- Carries one end of a belt conveyor's driven roller, and the gearmotor that turns it through a toothed belt.
- Datum: roller axis, on the outer side of the conveyor frame; x along the frame, y up, z outward.
- Frame: a slotted profile that starts at x 25, with M6 slot nuts at x 40 and 70, y 0.
- Roller bearing: 28 outside, 8 wide. It needs 0.5 mm of end float. The 12 mm journal runs on outward to a pulley.
- Gearmotor, on the inner side: axis at (44, -87), 60 square, pilot 40 x 3, four M5 on 52 at 45°, shaft 14, 2.7 kg. It must shift 3 mm vertically to tension the belt.
- Pulleys of 38 run outside, under a guard with M4 screws at (-17, -60), (85, -116) and (85, -26).
- Belt pull: 630 N at peak.
- Needed: 120 a year.

Belt tension and tooth mesh depend on how the roller and motor axes lie to each other, so one plate holds both. The bearing seat and all the motor slots are milled in one set-up.

The plate is 6061-T6, 124 x 155 x 10. The bearing seat is 8.5 deep, which gives the float and leaves a 1.5 mm lip with a 22 mm hole for the journal. The outer ring is a sliding fit, so the roller can settle endwise when the frame's width varies.

Tensioning needs no separate slide. The pilot recess, the shaft opening and the four screw holes are all slots 3 mm longer than they are wide. The 40.1 mm recess guides the motor sideways while it moves up or down, and the M5 screws then clamp it. The recess is 3.5 deep for a 3 mm pilot, so the motor seats on its flange.

The outline also gives the guard a flat edge to close on, and its three screws thread straight into the plate.

Without five fixing holes, neither the plate nor the guard could be screwed on. Two 6.6 mm through holes at (40, 0) and (70, 0) take the frame's M6 screws, and M4 threads run right through at (-17, -60), (85, -116) and (85, -26) for the guard. The program draws the threads as 3.3 mm core holes, to be tapped.

The part in CadQuery (millimetres):

```python
"""Drive plate."""

from math import cos, radians, sin
import cadquery as cq

REGISTER = 3
SLIP = 0.02
END_FLOAT = 0.5  # behind each bearing of a conveyor's roller, for the tolerance of the frame's width
END_T = 10
END_BORE = 22
FEED_PILOT = 40
FEED_MOTOR = (44, -87)
FEED_BOLTS, MOTOR_TRAVEL = 52, 3  # the gearmotor slides down in slots to tension its toothed belt
COVER = (-28, 96, -127, 28)
PITCH = {3: 0.5, 4: 0.7, 5: 0.8, 6: 1, 8: 1.25, 10: 1.5, 12: 1.75, 16: 2}
CLEARANCE = {3: 3.4, 3.5: 4, 4: 4.5, 4.2: 4.8, 5: 5.5, 6: 6.6, 8: 9, 10: 11, 12: 13.5}
BEARINGS = {"6001": (12, 17.1, 28, 8), "6002": (15, 20.4, 32, 9), "3202": (15, 21, 35, 15.9)}  # bore, inner ring, outside, width
FLOATING_SEATS = {size: (BEARINGS[size][2] + SLIP, BEARINGS[size][3] + END_FLOAT) for size in ("6001", "6002")}
END_SCREWS = (40, 70)  # x of the frame's M6 screws
COVER_SCREWS = ((-17, -60), (85, -116), (85, -26))  # the guard's M4 screws


def seat(d, depth, lead=0.5):
    """The cutter for a bored seat from z = 0 up to z = depth, with a lead-in."""
    return (
        cq.Workplane("XZ")
        .polyline([(0, 0), (d / 2 + lead, 0), (d / 2, lead), (d / 2, depth), (0, depth)])
        .close()
        .revolve(360, (0, 0), (0, 1))
    )


def circle_of(d, count, first=0):
    """Points (u, v) on a bolt circle."""
    return [(d / 2 * cos(a), d / 2 * sin(a)) for a in (radians(first + 360 * k / count) for k in range(count))]


MOTOR_SCREWS = [(FEED_MOTOR[0] + u, FEED_MOTOR[1] + v) for u, v in circle_of(FEED_BOLTS, 4, 45)]
PILOT_SLOT, SHAFT_SLOT = (FEED_PILOT + 0.1, REGISTER + 0.5), 18  # width and depth; width

outside, width = FLOATING_SEATS["6001"]
x0, x1, y0, y1 = COVER

plate = (
    cq.Workplane("XY")
    .moveTo((x0 + x1) / 2, (y0 + y1) / 2)
    .rect(x1 - x0, y1 - y0)
    .extrude(END_T)
    .edges("|Z")
    .fillet(20)
)
plate = plate.pushPoints([(0, 0)]).circle(END_BORE / 2).cutBlind(END_T)
plate = plate.cut(seat(outside, width))

plate = (
    plate.pushPoints([FEED_MOTOR])
    .slot2D(PILOT_SLOT[0] + MOTOR_TRAVEL, PILOT_SLOT[0], 90)
    .cutBlind(PILOT_SLOT[1])
    .pushPoints([FEED_MOTOR])
    .slot2D(SHAFT_SLOT + MOTOR_TRAVEL, SHAFT_SLOT, 90)
    .cutBlind(END_T)
    .pushPoints(MOTOR_SCREWS)
    .slot2D(CLEARANCE[5] + MOTOR_TRAVEL, CLEARANCE[5], 90)
    .cutBlind(END_T)
)

plate = (
    plate.pushPoints([(x, 0) for x in END_SCREWS])
    .circle(CLEARANCE[6] / 2)
    .cutBlind(END_T)
    .pushPoints(COVER_SCREWS)  # core holes, tapped M4 right through
    .circle((4 - PITCH[4]) / 2)
    .cutBlind(END_T)
)

result = plate
```
